This is the visible half of a badge reel's round case, and the frame for the parts inside. Measure from the case axis and the seam plane; the cord leaves at the bottom.

- Spool: turns about the axis on a 6.2 mm bore, 1 mm long, from 2 to 3 mm in front of the seam. Flanges 27.4 mm across; 0.15 mm float on each side.
- Spring: 0.1 x 5 mm strip, from 2 mm in front of the seam to 3 mm behind. Seen from the front, its inner end runs straight to the right for 2 mm, 1.5 mm below the axis, then hooks down and back at 0.5 mm inside radius. It must be held against 10.4 N mm.
- Back shell: 32 mm across, inner floor 3.4 mm behind the seam, rebate 30.1 mm across and 1.3 mm deep with a 6 mm block at the bottom. A 2 mm tapping screw comes through it 1 mm above the axis and must pull the seam shut.
- Grommet, half in each shell: 2.8 mm across, collar 3.8 x 0.8 mm centred 15.85 mm down. The 6 mm neck ends at 17.2 mm.
- Printed disc: 23.5 x 0.25 mm, protected from rubbing.
- 500,000 a year.

Axle, spring anchor and screw boss all fall within 3 mm of the axis, so one post does all three. It is moulded in ABS with the shell.

The post is 6 mm across at its root, where the spool runs with 0.2 mm clearance, and tapers by 0.7° to leave the mould. It ends 0.05 mm short of the back shell's floor, so the screw closes the seam before the post touches.

The 1.6 mm pilot hole lies 1 mm above the axis. The spring's slot, 1 mm wide, is centred 1.3 mm below it, which leaves 1 mm of plastic between them. The slot starts 2 mm in front of the seam, so it doesn't cut into the post's root under the spool. Its outer lip is rounded to 0.3 mm to fit inside the spring's hook.

A lip 0.9 mm thick and 1 mm high centres the back shell and breaks at the port for the block. On the face, a 24 mm recess 0.3 mm deep takes the disc, and a rim 0.6 mm high keeps the print off tables.

The part in FreeCAD (millimetres):

```python
"""Front shell. Z is the case axis, with the seam at Z = 0 and the face toward +Z; the cord leaves toward -Y, the brief's bottom."""

import math

import FreeCAD as App
import Part
from FreeCAD import Vector

CASE_D, FACE_D, EDGE_R = 32, 28.5, 1  # a rounded rim stands round the flat face
NECK_D, NECK_END, NECK_R = 6, 17.2, 0.3
RECESS_D = 24
RIM_H = 0.6
RECESS_H = 0.3
SHELL_H, FLOOR, ROOM_D = 5.4, 3.4, 28.2
DRAFT = 1
ROOT_R = 0.3
PLAY = 0.1
LIP_D, LIP_H = 30, 1
THRUST_D, RING_W, END_FLOAT = 26, 1, 0.3  # rings that the spool runs between
POST_D = 6
POST_DRAFT = 0.7
POST_SHORT = 0.05
SLOT_W, SLOT_AT, SLOT_END, SLOT_LIP_R = 1, 1.3, 1, 0.3
SCREW_AT, PILOT_D = 1, 1.6
GROMMET_D = 2.8
NOSE = 0.4
COLLAR_D, COLLAR_L = 3.8, 0.8
GROMMET_L = NECK_END + NOSE - ROOM_D / 2
GROMMET_AT = (ROOM_D + GROMMET_L) / 2
SPOOL_W = 6
FLANGE = 1
GROOVE_W = SPOOL_W - 2 * FLANGE

X, Y, Z = Vector(1, 0, 0), Vector(0, 1, 0), Vector(0, 0, 1)


def drafted(diameter, height, draft, z=0):
    """A round boss that runs from z toward -Z and narrows by the draft angle."""
    r = diameter / 2
    return Part.makeCone(r, r - height * math.tan(math.radians(draft)), height, Vector(0, 0, z), -Z)


def ring(outer_d, inner_d, height, z):
    """A flat ring that stands on z."""
    outer = Part.makeCylinder(outer_d / 2, height, Vector(0, 0, z))
    return outer.cut(Part.makeCylinder(inner_d / 2, height, Vector(0, 0, z)))


def nearest_edge(shape, point):
    """The edge whose centre lies nearest to the point."""
    return min(shape.Edges, key=lambda e: e.CenterOfMass.distanceToPoint(point))


def shell_cup():
    """The cup that both shells start from, open toward +Z, with its half of the neck."""
    cup = drafted(CASE_D, SHELL_H, DRAFT)
    cup = cup.makeFillet(EDGE_R, [nearest_edge(cup, Vector(0, 0, -SHELL_H))])

    left, right = Vector(-NECK_D / 2, -NECK_END, 0), Vector(NECK_D / 2, -NECK_END, 0)
    bottom = Vector(0, -NECK_END, -NECK_D / 2)
    outline = Part.Wire([Part.Arc(left, bottom, right).toShape(), Part.LineSegment(right, left).toShape()])
    neck = Part.Face(outline).extrude(Y * (NECK_END - ROOM_D / 2))
    neck = neck.makeFillet(NECK_R, [nearest_edge(neck, bottom)])

    room = drafted(ROOM_D, FLOOR, DRAFT)
    room = room.makeFillet(ROOT_R, [nearest_edge(room, Vector(0, 0, -FLOOR))])
    thrust_ring = ring(THRUST_D, THRUST_D - 2 * RING_W, FLOOR - (SPOOL_W + END_FLOAT) / 2, -FLOOR)

    # the grommet's seat
    bore = Part.makeCylinder(
        (GROMMET_D + PLAY) / 2, 2 * GROMMET_L, Vector(0, -GROMMET_AT - GROMMET_L, 0), Y
    )
    collar = Part.makeCylinder(
        (COLLAR_D + PLAY) / 2, COLLAR_L + PLAY, Vector(0, -GROMMET_AT - (COLLAR_L + PLAY) / 2, 0), Y
    )
    body = cup.fuse(neck).removeSplitter()
    return body.cut(room).fuse(thrust_ring).cut(bore).cut(collar)


front = shell_cup().rotated(Vector(0, 0, 0), Y, 180)
face_cut = Part.makeCylinder(FACE_D / 2, RIM_H, Vector(0, 0, SHELL_H - RIM_H))
recess = Part.makeCylinder(RECESS_D / 2, RIM_H + RECESS_H, Vector(0, 0, SHELL_H - RIM_H - RECESS_H))
front = front.cut(face_cut).cut(recess)
rim_edges = [e for e in front.Edges if abs(e.CenterOfMass.z - SHELL_H) < 1e-4]
front = front.makeFillet(RIM_H - PLAY, [min(rim_edges, key=lambda e: e.Curve.Radius)])

# the lip centres the shells; it is broken at the port
port = Part.makeBox(
    NECK_D + PLAY, NECK_D, LIP_H, Vector(-(NECK_D + PLAY) / 2, -(LIP_D + NECK_D) / 2, -LIP_H)
)
lip = ring(LIP_D, ROOM_D, LIP_H, -LIP_H).cut(port)
front = front.fuse(lip)

# the post; the spool runs on its root
post = drafted(POST_D, 2 * FLOOR - POST_SHORT, POST_DRAFT, FLOOR)
front = front.fuse(post).removeSplitter()
root_box = App.BoundBox(-POST_D, -POST_D, FLOOR - PLAY, POST_D, POST_D, FLOOR + PLAY)
front = front.makeFillet(ROOT_R, [e for e in front.Edges if root_box.isInside(e.BoundBox)])

# the spring's inner end hooks round the slot's outer lip
slot_h = 2 * FLOOR
slot_r = SLOT_W / 2
slot_mouth_r = slot_r + slot_h * math.tan(math.radians(DRAFT / 2))
slot_base = Vector(SLOT_W / 2 - SLOT_END, -SLOT_AT, GROOVE_W / 2 - slot_h)
slot_round = Part.makeCone(slot_mouth_r, slot_r, slot_h, Vector(0, 0, 0), Z, 180)
slot_round = slot_round.rotated(Vector(0, 0, 0), Z, 90).translated(slot_base)
section = Part.makePolygon(
    [
        slot_base + Vector(0, -slot_mouth_r, 0),
        slot_base + Vector(0, slot_mouth_r, 0),
        slot_base + Vector(0, slot_r, slot_h),
        slot_base + Vector(0, -slot_r, slot_h),
        slot_base + Vector(0, -slot_mouth_r, 0),
    ]
)
slot = Part.Face(section).extrude(X * (POST_D - SLOT_W)).fuse(slot_round).removeSplitter()
front = front.cut(slot)
front = front.makeFillet(
    SLOT_LIP_R, [nearest_edge(front, Vector(POST_D / 2, -SLOT_AT - SLOT_W, 0))]
)

pilot = Part.makeCylinder(PILOT_D / 2, 2 * FLOOR, Vector(0, SCREW_AT, -FLOOR))
result = front.cut(pilot)
Part.show(result)
```
